- Carries the lower eye of a gas spring on the arm of a table's lift hinge.
- Arm: 3 mm steel, 16 mm wide, with a 6.2 mm hole. Datum: its face on the spring's side.
- Spring eye: 3 mm thick, 13 mm across, with a 6.2 mm hole. Its middle plane must be 12.5 mm from the datum, so that the spring's tube clears the pivots.
- The spring pushes with up to 90 N, and its eye turns on the stud each time the top moves.
- Behind the arm, only 2.5 mm are free before a bracket passes.
- The spring is fitted after the stud, and must be replaceable with ordinary tools.
- Dry indoor use, 40,000 a year.

A replaceable spring calls for a nut, while the 2.5 mm behind the arm leave no room for a second one. So the stud is riveted to the arm, with a set head 1.5 mm high, and threaded M4 at its free end.

An 8 mm collar, 10.85 mm long, holds the eye at its distance. The eye turns on a 6 mm journal of 3.3 mm length, which gives it 0.3 mm of end play. The nut's washer seats on the end of the journal, so the nut can be tightened fully without pinching the eye. The thread is 7.5 mm long, enough for a 1 mm washer and a 5 mm lock nut.

The spring's 90 N, 12.5 mm out, bends the 6 mm tail with 1,125 Nmm, or about 53 MPa. C10C steel carries that easily, and heads cold into these steps. The stud is zinc plated.

The part in FreeCAD (millimetres):

```python
"""Arm stud, drawn as riveted, with the arm's datum face at z = 0. Before riveting, its tail is a plain 6 mm shank, 6 mm long."""

import FreeCAD as App
import Part
from FreeCAD import Vector

SHEET = 2
STAND_OFF = 8
ARM_T = 3
TAIL_D = 6
SET_D = 8.5
SET_H = 1.5
WASHER_T = 1.6
WAVE_GAP = 0.9
STUD_D = 8
JOURNAL_D = 6
STUD_THREAD = 4
STUD_THREAD_L = 7.5
END_PLAY = 0.3
STRUT_IN = 28
EYE_T = 3
WEB_IN = STAND_OFF + SHEET  # names in _IN are distances from the table's wall, to which the hinge is screwed
ARM_IN = WEB_IN + WAVE_GAP + WASHER_T
JOURNAL_L = EYE_T + END_PLAY
COLLAR_IN = STRUT_IN - JOURNAL_L / 2

grip = ARM_T
collar = COLLAR_IN - ARM_IN - ARM_T

result = Part.makeCylinder(SET_D / 2, SET_H, Vector(0, 0, -grip - SET_H)).multiFuse([
    Part.makeCylinder(TAIL_D / 2, grip, Vector(0, 0, -grip)),
    Part.makeCylinder(STUD_D / 2, collar),
    Part.makeCylinder(JOURNAL_D / 2, JOURNAL_L, Vector(0, 0, collar)),
    Part.makeCylinder(STUD_THREAD / 2, STUD_THREAD_L, Vector(0, 0, collar + JOURNAL_L)),
])
Part.show(result)
```
